This ring passes a rotor blade's pull from nine steel balls to the collar of a 5 mm h6 spindle, on which it must sit centred. Taking its back face and the spindle's axis as datum, the balls are 1.588 mm in diameter, with centres 1.97 mm from the back on a 7.5 mm circle; their cage comes as near as 1.44 mm to the back plane. The collar is 9 mm across, with a corner radius of up to 0.15 mm, and a 10 mm E8 bore swings round the ring without touching it. The load is 520 N, 58 N a ball, with swings of 10° either way 2,500 times a minute for 500 hours, greased, at −20 to 80 °C. Before the stack is tightened the balls may hang 0.2 mm off centre, and must find their place by themselves. We need 500,000 a year.

On a flat face, 58 N a ball gives about 6,100 MPa, and hardened bearing steel dents at about 4,200. The ring therefore gets a groove of 0.84 mm radius, slightly flatter than the ball, in 100Cr6 hardened to about 61 HRC.

The groove is 0.15 mm deep and so 0.96 mm wide. A ball hanging 0.2 mm off centre meets its edge at a slope of about 20°, steep enough to slide back when the stack is tightened. The ball position then fixes the thickness: 1.97 − 0.794 + 0.15 = 1.326 mm, which leaves the cage at least 0.11 mm.

The 5.0 mm bore is ground, because it centres the ring. The 9.8 mm outside stays at least 0.1 mm from the bore around it. Edges of 0.2 mm radius clear the collar's corner.

The blank is cold formed from wire with the groove coined in. After hardening, the back is ground true to the raceway, and the raceway is lapped.

The part in OpenSCAD (millimetres):

```openscad
// Shaft washer, with its raceway in the face z = 0 and its back at z = WASHER_T.

$fn = 96;

STACK = 3.94;  // the middle of 4 +0/-0.12
SHAFT_D = 5.0;  // shaft washer's bore, +0/-0.008, for a 5 mm h6 or j6 shaft
SHAFT_WASHER_D = 9.8;  // clears the seat
EDGE_R = 0.2;
GROOVE_R = 0.84;  // raceway, 0.53 of the ball's diameter
GROOVE_DEPTH = 0.15;  // takes in the balls of a cage that hangs on a level shaft
BALL_D = 1.588;  // 1/16 inch
PITCH_D = 7.5;
WASHER_T = (STACK - BALL_D) / 2 + GROOVE_DEPTH;
bore = SHAFT_D;
outside = SHAFT_WASHER_D;

module washer_profile() {
    offset(r = EDGE_R)
        offset(delta = -EDGE_R)
            translate([bore / 2, 0])
                square([(outside - bore) / 2, WASHER_T]);
}

// The raceway is lapped after hardening, not ground
module raceway_profile() {
    translate([PITCH_D / 2, GROOVE_DEPTH - GROOVE_R])
        circle(r = GROOVE_R);
}

rotate_extrude()
    difference() {
        washer_profile();
        raceway_profile();
    }
```
